Kerbs and stones scrape the underside of a mower's bumper, and people lift the nose there with up to 80 N at the middle. The bumper is a hollow bar, open below; from the foremost point of its flat underside, x rearward, its 2.4 mm front wall is straight for 115 mm to either side, and three 8 mm bosses with 3.2 mm holes end level with that underside at (11, 0) and (11, ±103). A cover is wanted for this front part of the opening, replaceable when worn, at home in sun and rain and no lower than 10 mm under the bar, at 20,000 a year.

A wear part should be cheap and come off easily, so this is one moulded strip held by three thread-forming screws from below. It is 232 mm long, which keeps its front edge on the straight part of the bar, and 19 mm wide, from 1 to 20 mm behind the bar's front. Its front edge bears on the bar's wall, and the lifting load in the middle goes straight into the middle boss.

It is 7 mm deep, and hollowed from above to walls and a floor of about 3 mm. Two 5 mm holes drain the long hollows. The lowest 1.5 mm of its edge slopes in by about 1.4 mm all round, so it slides up a kerb where a square edge would catch. ASA stands the sun, and as every hollow and hole opens straight up or down, a two-plate mould suffices.

The depth is there for the screw heads. Under a plain strip 3 mm thick they would stand about 3 mm proud and scrape first. Stainless steel would not save them: the heads would catch on kerbs that the sloping edge rides over, the middle one would get burred just where hands lift the nose, and once their drive recesses were ground away the worn strip would no longer unscrew. So each head sits in a pocket 9 mm wide and 4 mm deep from below. That sinks the heads by just under 1 mm, keeps 3 mm of plastic under them, so that the screws need be no longer than a plain strip's, and stays within the 10 mm allowed under the bar. In front of the pockets the plastic is 5.5 mm thick and may show a slight sink mark, which does no harm on a wear part. The strip is due for replacement when it has worn down to the heads.

CAD program (CadQuery, mm):

```python
"""Bumper strip. x runs rearward from the bar's foremost point and z up; the bar's flat underside lies at z = BUMPER_Z, not at 0."""

import cadquery as cq

BUMPER_Z = 95
STRIP_SCREWS = [(11, 103), (11, 0)]
STRIP_DEPTH, STRIP_WALL, HEAD_POCKET = 7, 3, (9, 4)  # pocket for a screw's head: diameter and depth
STRIP_ROOMS = [(-113, -110), (-96, -7), (7, 96), (110, 113)]  # the hollows between and beside the screws, from y to y
STRIP_DRAINS, DRAIN_D = [(10.5, 51.5)], 5
BIG = (3.9, 3.2, 4.4, 9)


def both(half):
    """A list of (x, y, ...) on the right side, and the same on the left: a closed outline, or places in pairs."""
    return [*half, *((p[0], -p[1], *p[2:]) for p in reversed(half) if p[1])]


def oblong(x0, x1, y0, y1, r, z, inset):
    """A rounded rectangle at height z, drawn in by inset."""
    return (
        cq.Sketch()
        .rect(x1 - x0 - 2 * inset, y1 - y0 - 2 * inset)
        .vertices()
        .fillet(r - inset)
        .reset()
        .moved(cq.Location(((x0 + x1) / 2, (y0 + y1) / 2, z)))
    )


def stack(x0, x1, y0, y1, r, *levels):
    """A solid through the outline at each level (z, inset)."""
    sections = [oblong(x0, x1, y0, y1, r, *level) for level in levels]
    return cq.Workplane("XY").placeSketch(*sections).loft(ruled=True)


foot = BUMPER_Z - STRIP_DEPTH
strip = stack(1, 20, -116, 116, 3, (BUMPER_Z, 0), (foot + 1.5, 0.1), (foot, 1.5))
for y0, y1 in STRIP_ROOMS:
    strip = strip.cut(
        stack(1 + STRIP_WALL, 20 - STRIP_WALL, y0, y1, 1, (BUMPER_Z + 1, 0), (foot + STRIP_WALL, 0.1))
    )

strip = (
    strip.faces("<Z")
    .workplane(origin=(0, 0, foot))
    .pushPoints(both(STRIP_SCREWS))
    .cboreHole(BIG[2], *HEAD_POCKET)  # the heads sit in pockets, clear of kerbs
    .pushPoints(both(STRIP_DRAINS))
    .hole(DRAIN_D)
)

result = strip
```
